When a 30 A, 240 V knife switch opens, each blade draws an arc. A stack of identical plates in an insulating chute has to split the arc and cool it. Design the plate.

- Five plates stand in each of three chutes, 4.2 mm apart from middle to middle: 30,000 a year.
- A chute is 25 mm wide inside and 26 mm deep. Grooves in its side walls hold the plates; they may be up to 2.5 mm deep and 2 mm high.
- The blade is 2.3 mm thick. It swings through the stack in the middle of the chute and reaches up to 18 mm in from the open side. It must not touch a plate.
- Hot gas leaves at the closed side, through the gaps between the plates.
- The plates are loose pieces, pushed in from the open side.

Steel is the material because it is magnetic: the arc's own field draws it into a slot in the plate. The plate is 29.4 mm wide, so it sits 2.2 mm deep in each side wall, and it fills the chute's 26 mm.

The slot is 6 mm wide and leaves the blade almost 1.9 mm on each side. It is 20 mm deep, 2 mm more than the blade needs. Its mouth flares to 12 mm. Behind the slot, 6 mm of metal joins the two legs.

At 1.52 mm thick and 4.2 mm pitch, 2.7 mm of air remains between plates for the gas. Five plates can cut the arc into six short ones.

At 30,000 a year a blanking die is worth its price, and DC01 strip blanks easily. Rounded corners help the die and the push into the grooves. The plates are tumbled and zinc plated.

The part in CadQuery (millimetres):

```python
"""Arc plate."""

import cadquery as cq

SHEET = 1.52
HOOD_ROWS = (32, 58)
ARC_SLOT, ARC_ROW, ARC_WIDTH = 6, 52, 29.4


def outline(*corners):
    """A closed outline; a corner is (x, y), or (x, y, radius)."""
    points = [c[:2] for c in corners]
    sketch = cq.Sketch().polygon(points + points[:1])
    for x, y, radius in (c for c in corners if len(c) == 3):
        sketch = sketch.vertices(cq.selectors.NearestToPointSelector((x, y, 0))).fillet(radius).reset()
    return sketch


length, half, gap = HOOD_ROWS[1] - HOOD_ROWS[0], ARC_WIDTH / 2, ARC_SLOT / 2
plate = (
    cq.Workplane("XY")
    .placeSketch(
        outline((-half, 0, 1), (-gap - 3, 0, 1), (-gap, 6, 3), (-gap, ARC_ROW - HOOD_ROWS[0], 2), (gap, ARC_ROW - HOOD_ROWS[0], 2),
                (gap, 6, 3), (gap + 3, 0, 1), (half, 0, 1), (half, length, 1), (-half, length, 1))
    )
    .extrude(SHEET)
)

result = plate
```
